Behind the main shell of a firefighting robot, the last 346 mm of the 490 mm wide hull needs a removable cover that continues the shell's outside: 418 mm wide on top, 496 mm from 115 mm down. From its front edge, M6 threads in each hull side lie 21 mm back and 216 mm down, and 193 mm back and 196 mm down; two M20 antenna necks stand 99 and 222 mm back, 178 mm left of centre, and an M20 lamp neck on each leaning flank 230 mm back and 64 mm down the slope. A sloping tail panel, which drops 95 mm between 254 mm and the rear end, will be joined to it; heat, falling water and debris act on all 60 a year.

The cover has one constant cross-section, so a single 3 mm S235 sheet is laser-cut and folded four times: twice at the top edges and twice where the flanks, leaning by nearly 19°, meet the upright skirts. Steel faces the heat, and bending needs no mould at sixty a year.

The skirts stand 496 mm apart outside, so their inner faces lie on the 490 mm hull. They reach 231 mm down at the front and 212 mm at the rear, which leaves at least 13 mm from the screw centres to the lower edge. Four 6.6 mm holes take the hull screws.

The top stops 254 mm back, and the flanks are cut on a slope behind it. That gives the tail panel an edge to be welded to. Antennas and lamps have 20.4 mm holes for their threaded necks. An inside bend radius of 4 mm continues the main shell's corners.

The model, in CadQuery:

```python
"""Rear cover, in the main shell's frame: y runs back along the top, which climbs 5 degrees on the hull, and the cover's front edge lies at y = 926.
z stands square on the top's outer face, and +x is the left."""

import math
import cadquery as cq

CLEAR = {6: 6.6}  # ISO 273 medium
HULL_HALF = 245
GLAND_D = 20
NOSE_TOP, DECK_SLOPE, SHELL_T, SHELL_R, TOP_HALF, SHOULDER, NOSE_H = (-612, 526), 5, 3, 4, 209, 115, 150
SKIRT_HALF = HULL_HALF + SHELL_T
SEAM_V, TAIL_TOP_V, TAIL_V, TAIL_DEEP, TAIL_KNEE, TAIL_H = 925, 1180, 1272, 250, 95, 212
SKIRT_SCREWS = [(-470, 387), (-330, 398), (-90, 406), (150, 408), (350, 393), (520, 428)]  # (y, z) in the hull's level frame, in which DECK places the cover; the last two hold this cover
ANTENNA_X = 178
ANTENNA_VS = (1025, 1148)
MARKER = (1156, 64)

DECK = cq.Location((0, *NOSE_TOP), (DECK_SLOPE, 0, 0))

SHELL_SECTION = [
    (SKIRT_HALF, -TAIL_DEEP), (SKIRT_HALF, -SHOULDER), (TOP_HALF, 0),
    (-TOP_HALF, 0), (-SKIRT_HALF, -SHOULDER), (-SKIRT_HALF, -TAIL_DEEP),
]
FLANK = cq.Plane((TOP_HALF, 0, 0), (0, 1, 0), (SHOULDER, 0, SKIRT_HALF - TOP_HALF))  # the leaning left side; its y runs up the slope
LEAN = (SKIRT_HALF - TOP_HALF) / SHOULDER
SEAM_DEEP = NOSE_H + SEAM_V * math.tan(math.radians(DECK_SLOPE))

# The bent sheet, open at the front, the rear and below
cover = (
    cq.Workplane("XZ", origin=(0, SEAM_V + 1, 0))
    .polyline(SHELL_SECTION)
    .close()
    .extrude(-(TAIL_V - SEAM_V - 1))
    .edges("|Y and (not <Z)")
    .fillet(SHELL_R + SHELL_T)
    .faces("<Y or >Y or <Z")
    .shell(-SHELL_T)
)

# The sloping lower edge
below = (
    cq.Workplane("YZ")
    .polyline([(SEAM_V, -SEAM_DEEP), (TAIL_V, -TAIL_H), (TAIL_V, -300), (SEAM_V, -300)])
    .close()
    .extrude(300, both=True)
)
cover = cover.cut(below)

# The open tail: the top, then both leaning sides with their marker holes
tail = cq.Workplane("XY", origin=(0, TAIL_TOP_V, -8)).box(
    2 * TOP_HALF, TAIL_V - TAIL_TOP_V, 9, centered=(True, False, False)
)
cover = cover.cut(tail)

knee = TAIL_KNEE * math.hypot(1, LEAN)
slope = (
    cq.Workplane(FLANK)
    .workplane(offset=1)
    .polyline([(TAIL_TOP_V, 9), (TAIL_TOP_V, -10), (TAIL_V, -knee), (TAIL_V + 1, -knee), (TAIL_V + 1, 9)])
    .close()
    .extrude(-9)
)
marker = (
    cq.Workplane(FLANK)
    .moveTo(MARKER[0], -MARKER[1])
    .circle((GLAND_D + 0.4) / 2)
    .extrude(SHELL_T + 1, both=True)
)
for tool in (slope, marker):
    cover = cover.cut(tool).cut(tool.mirror("YZ"))

# Antenna glands
antennas = (
    cq.Workplane("XY")
    .pushPoints([(ANTENNA_X, v) for v in ANTENNA_VS])
    .circle((GLAND_D + 0.4) / 2)
    .extrude(SHELL_T + 1, both=True)
)
cover = cover.cut(antennas)

# Skirt screws, through both sides
skirt_screws = [(DECK.inverse * cq.Location((0, y, z))).toTuple()[0][1:] for y, z in SKIRT_SCREWS[4:6]]
screws = (
    cq.Workplane("YZ")
    .pushPoints(skirt_screws)
    .circle(CLEAR[6] / 2)
    .extrude(SKIRT_HALF + 1, both=True)
)
cover = cover.cut(screws)

result = cover
```
